Front end plate for the right cylinder bank of a toy V8. The bank swings by hand between V and flat, 45° apart. Origin: crank axis at the block's front face. r runs up the cylinders, u inboard, z forwards.

- Block: 14 mm wide, top at r = 22.7. Crush pegs for 1.5 mm holes, 2.4 long, at u = ±5.1, r = 12 and 20.5.
- Pivot: fixed 6.4 mm journal, z = 0.2 to 4.4. The left bank's ring has z = 2.2 to 4.2.
- Fixed nose from z = 4.4. Its rim, 1.7 thick, has radius 8.25. Notches reach 7.83, on the r axis in both settings, with a 0.3 mm floor and 45° flanks (30° on the side used to leave the V).
- Stops: in V, a bar's face at u = 9.48, r = 12.2 to 13; flat, a bar's edge at u = −7.14, r = 16.
- Weight turns the bank with 0.8 mN m. Hold about 20, yet yield to a hand.
- 100,000 yearly.

The plate has to be pivot, stop and catch at once, so I mould all three in one piece of ABS.

It is 4.2 mm thick, which leaves 0.2 to the nose. The ring takes only the inner 2.02 mm, because the other bank's ring shares the journal. Its bore is 6.5 mm.

The catch is a tongue cut free in the plate, 6.5 long, 0.9 thick and as deep as the plate. Its pin stands 2.1 mm forward, with a nib to suit the notches. Riding out of a notch lifts it 0.4 mm. That strains it by 3 × 0.9 × 0.4 / (2 × 6.5²) = 1.3 % and takes about 2.5 N; on 45° flanks at 8 mm radius this holds some 20 mN m. The V is left over a 30° flank, which by the same sum would hold only 2.5 × tan 30° × 8 = 12. But there the push runs toward the tongue's root, 1.4 mm under its middle, and digs the nib in. With a friction of 0.3, or 17°, the force grows to 2.5 / (1 − 1.5 × 1.4 × tan 47° / 6.5) = 3.8 N and the hold to 3.8 × tan 47° × 8 = 33 mN m. The strain at the root grows too, to 1.3 × (3.8 × 6.5 − 3.8 × tan 47° × 1.4) / (2.5 × 6.5) = 1.5 %.

The inboard side has a shoulder out to u = 9.46 that meets the upper bar. The plain side, at 7.15, meets the lower one. Four 1.5 mm holes take the block's pegs. Pockets from both faces thin the thick areas.

Two thin walls set the shape of the tongue's slot. A square lower inboard corner, at u = 6.5 and r = 7.55, would leave only 0.3 mm to the plate's edge, which ABS won't reliably fill. So I bevel that corner, from u = 5.8 on the slot's lower edge to r = 8.3 at its end; this leaves 0.8 mm.

With 1 mm of room above the tongue, the slot's upper edge would lie at r = 10.7. That would leave 0.55 mm to the peg hole at u = 5.1, and under 0.4 at the hole's flared mouth, where a pressed peg can split it. So I put that edge at r = 10.4. This leaves 0.85 mm, or 0.7 at the mouth, and the tongue keeps at least 0.6 above it for its lift of 0.4.

The part in FreeCAD (millimetres):

```python
"""Front frame right."""

import FreeCAD as App
import Part
from FreeCAD import Vector
from math import cos, radians, sin, sqrt, tan

DRAFT = 1.0
FINE_DRAFT = 0.6  # the slot round the tongue
CLOSE_PLAY = 0.1  # the ring's bore over its journal
LEAD_IN = 0.3
PEG_L = 2.8
SEAT_L = PEG_L + 0.1
SMALL_PEG = 1.5
BANK = 45
BLOCK_U = 7
DECK_R = 22.7
FRAME_T, FRAME_TOP = 4.2, DECK_R + 0.3
BLOCK_PEGS = [(side * 5.1, r) for side in (1, -1) for r in (12, 20.5)]
TRUNNION_D, RING_D = 6.4, 9.4
DETENT_R = 9.25
DETENT_D = 2.2
TONGUE_L = 6.5
TONGUE_T = 0.9
NIB = 1.4  # a nib with 45 degree flanks under the detent's pin holds 20 mN m or more, against a bank's 0.8
TOP_BAR_R = 16.5
BAR_T = 2.4
TOP_BAR_W = 5
BAR_EDGE = 0.6
UP = Vector(0, 0, 1)


def polar(r, angle):
    return r * cos(radians(angle)), r * sin(radians(angle))


def outline(corners, z=0):
    points = [Vector(x, y, z) for x, y in corners]
    return Part.makePolygon(points + points[:1])


def inset(corners, d):
    """Moves the sides of a counter-clockwise outline inward by d."""
    points = [Vector(x, y, 0) for x, y in corners]
    moved = []
    for i, p in enumerate(points):
        a = UP.cross(p - points[i - 1]).normalize()
        b = UP.cross(points[(i + 1) % len(points)] - p).normalize()
        q = p + (a + b) * (d / (1 + a.dot(b)))
        moved.append((q.x, q.y))
    return moved


def oblong(x0, x1, y0, y1, radius, z=0):
    """A rectangle with rounded corners."""
    centres = [
        (x1 - radius, y1 - radius),
        (x0 + radius, y1 - radius),
        (x0 + radius, y0 + radius),
        (x1 - radius, y0 + radius),
    ]
    arcs = [Part.makeCircle(radius, Vector(x, y, z), UP, 90 * i, 90 * i + 90) for i, (x, y) in enumerate(centres)]
    edges = []
    for i, arc in enumerate(arcs):
        edges += [Part.makeLine(arcs[i - 1].Vertexes[-1].Point, arc.Vertexes[0].Point), arc]
    return Part.Wire(edges)


def tapered(lower, upper):
    return Part.makeLoft([lower, upper], True, True)


def socket(x, y, d, depth=SEAT_L):
    lead_in = Part.makeCone(d / 2 + LEAD_IN * 0.7, d / 2, LEAD_IN, Vector(x, y, 0))
    return lead_in.fuse(Part.makeCylinder(d / 2, depth - LEAD_IN, Vector(x, y, LEAD_IN)))


DECK_U = BLOCK_U - 1.5
RING_T = FRAME_T / 2 - 0.08
SHOULDER_U = (TOP_BAR_R - BAR_T / 2 - TOP_BAR_W / 2 + BAR_EDGE) * sin(radians(BANK)) - 0.02  # meets the top bar in the V setting


def detent_pin(play=0, z=0):
    """The outline of a bank's detent pin, with its nib toward the crank, grown by play."""
    r, tip = DETENT_D / 2 + play, NIB + play
    right, left = polar(r, -45), polar(r, 225)
    corners = [left, (tip - r * sqrt(2), -tip), (r * sqrt(2) - tip, -tip), right]
    points = [Vector(x, DETENT_R + y, z) for x, y in corners]
    arc = Part.Arc(points[-1], Vector(0, DETENT_R + r, z), points[0]).toShape()
    return Part.Wire([arc] + Part.makePolygon(points).Edges)


plain = [(3.4, 5.3), (6, 6.4), (BLOCK_U + 0.15, 7.7), (BLOCK_U + 0.15, DECK_R - 1.2), (DECK_U + 0.2, FRAME_TOP)]
inboard = [*plain[:3], (SHOULDER_U, 11.6), (SHOULDER_U, 17.4), *plain[3:]]
plate = [*inboard, *((-x, y) for x, y in reversed(plain))]
frame = tapered(outline(plate), outline(inset(plate, FRAME_T * tan(radians(DRAFT))), FRAME_T))

ring = Part.makeCylinder(RING_D / 2, RING_T)
neck = Part.Face(outline([(2.8, 3), (3.3, 5.6), (-3.3, 5.6), (-2.8, 3)])).extrude(Vector(0, 0, RING_T))
frame = frame.fuse(ring.fuse(neck).removeSplitter()).removeSplitter()
frame = frame.cut(socket(0, 0, TRUNNION_D + CLOSE_PLAY, RING_T))

floor = FRAME_T - SEAT_L
seat = Part.makeBox(7, 7.2, SEAT_L, Vector(-3.5, 12.6, floor))
for x, y, r in [(0, 19.8, 2.6), (-1.7, 13, 0.8), (1.7, 13, 0.8)]:
    seat = seat.cut(Part.makeCylinder(r, SEAT_L, Vector(x, y, floor)))
frame = frame.cut(seat)

scoop = Part.makePolygon([
    Vector(-3, FRAME_TOP - 2, FRAME_T),
    Vector(-3, FRAME_TOP + 0.3, FRAME_T),
    Vector(-3, FRAME_TOP + 0.3, FRAME_T - 1.5),
    Vector(-3, FRAME_TOP - 2, FRAME_T),
])
frame = frame.cut(Part.Face(scoop).extrude(Vector(6, 0, 0)))  # the scoop between its ears

for u, r in BLOCK_PEGS:
    frame = frame.cut(socket(u, r, SMALL_PEG, FRAME_T))

coring = [(-1.1, 1.1, 18.9, 21.4)]  # from the block's side
coring += [(-5.9, -3.3, 7.9, 9.9), (4.8, 8.1, 14, 17)]
d = SEAT_L * tan(radians(DRAFT))
for x0, x1, y0, y1 in coring:
    frame = frame.cut(tapered(
        oblong(x0, x1, y0, y1, 0.4),
        oblong(x0 + d, x1 - d, y0 + d, y1 - d, 0.4 - d, SEAT_L),
    ))

# a sprung tongue whose pin rides on the nose
root = TONGUE_L
d = FRAME_T * tan(radians(FINE_DRAFT))
foot, top = DETENT_R - NIB - 0.3, DETENT_R + TONGUE_T / 2 + 0.7  # the top leaves a wall under the peg hole
sides = [(0, foot), (root - 0.7, foot), (root, foot + 0.75), (root, top), (0, top)]  # bevelled along the plate's edge
slot = tapered(outline(inset(sides, d)), outline(sides, FRAME_T))
r = (NIB + DETENT_D / 2) / 2 + 1
slot = slot.fuse(Part.makeCone(r - d, r, FRAME_T, Vector(0, DETENT_R - (NIB - DETENT_D / 2) / 2, 0)))
slot = slot.cut(tapered(detent_pin(d), detent_pin(0, FRAME_T)))
low, high = DETENT_R - TONGUE_T / 2, DETENT_R + TONGUE_T / 2
slot = slot.cut(tapered(
    outline([(0, low - d), (root + 1, low - d), (root + 1, high + d), (0, high + d)]),
    outline([(0, low), (root + 1, low), (root + 1, high), (0, high)], FRAME_T),
))
frame = frame.cut(slot)

pin = Part.Face(detent_pin(0, FRAME_T)).extrude(Vector(0, 0, 2.1))
pin = pin.makeChamfer(0.2, [e for e in pin.Edges if e.CenterOfMass.z > FRAME_T + 2.1 - 0.01])
frame = frame.fuse(pin).removeSplitter()

result = frame
Part.show(result)
```
